Twin rear wheels steer a walk-behind glazing robot. This part joins their axle to the kingpin above.

Heights are from the floor. The kingpin ends in a steel flange 84 mm across, with its flat underside at 365 mm; the joint is permanent. The wheel axle, 35 mm in diameter, lies level at 190 mm and crosses the kingpin's axis. The wheels' inner bearing rings must be held 60 mm apart, 30 mm each side of that axis. Wheel centres are 110 mm out.

The pair carries up to 7 kN, and over a kerb or cable one wheel may take it all. Keep at least 100 mm above the floor. Site mud and water get everywhere. 150 a year.

With all 7 kN on one wheel, 110 mm off centre, the leg bends under 770 N m. A closed section takes that together with the twist of steering and knocks from ahead, so I use 60 x 60 x 6 mm S355 tube, welded up to the flange. It sees about 47 MPa at the flange. In the bore, the axle presses on the nearer wall with 17.8 kN, or 85 MPa over 35 x 6 mm.

The 60 mm width is also the distance between the bearing rings, so they seat directly on the tube's walls without spacers. Across its rounded corners the tube measures about 75 mm. The 84 mm flange therefore leaves a ledge all round for the fillet weld.

The tube is sawn to 220 mm and bored 35 mm through both walls. It ends 45 mm below the axle's centre, which leaves 27.5 mm of wall under the hole and 145 mm to the floor.

The part in build123d (millimetres):

```python
"""Steering leg. The origin is the axle's centre, 190 mm above the floor; x points up and z along the axle."""

from build123d import *

DOWN = (Align.CENTER, Align.CENTER, Align.MAX)
WHEEL_R = 190
KINGPIN_FOOT = 365
LEG = 60
LEG_WALL = 6
LEG_FOOT = 145
REAR_AXLE_D = 35


def hollow_section(width, height, wall):
    """EN 10219 rectangular hollow section."""
    with BuildSketch() as shape:
        RectangleRounded(width, height, 2 * wall)
        RectangleRounded(width - 2 * wall, height - 2 * wall, wall, mode=Mode.SUBTRACT)
    return shape.sketch


def holes(diameter, *places, depth=None):
    """Holes in the part that is being built: through, or sunk from each place along its -z."""
    with Locations(*places):
        if depth:
            Cylinder(diameter / 2, depth, align=DOWN, mode=Mode.SUBTRACT)
        else:
            Hole(diameter / 2)


with BuildPart() as leg:
    with BuildSketch(Plane.YZ.offset(LEG_FOOT - WHEEL_R)):
        add(hollow_section(LEG, LEG, LEG_WALL))
    extrude(amount=KINGPIN_FOOT - LEG_FOOT)
    holes(REAR_AXLE_D, (0, 0))

result = leg.part
```
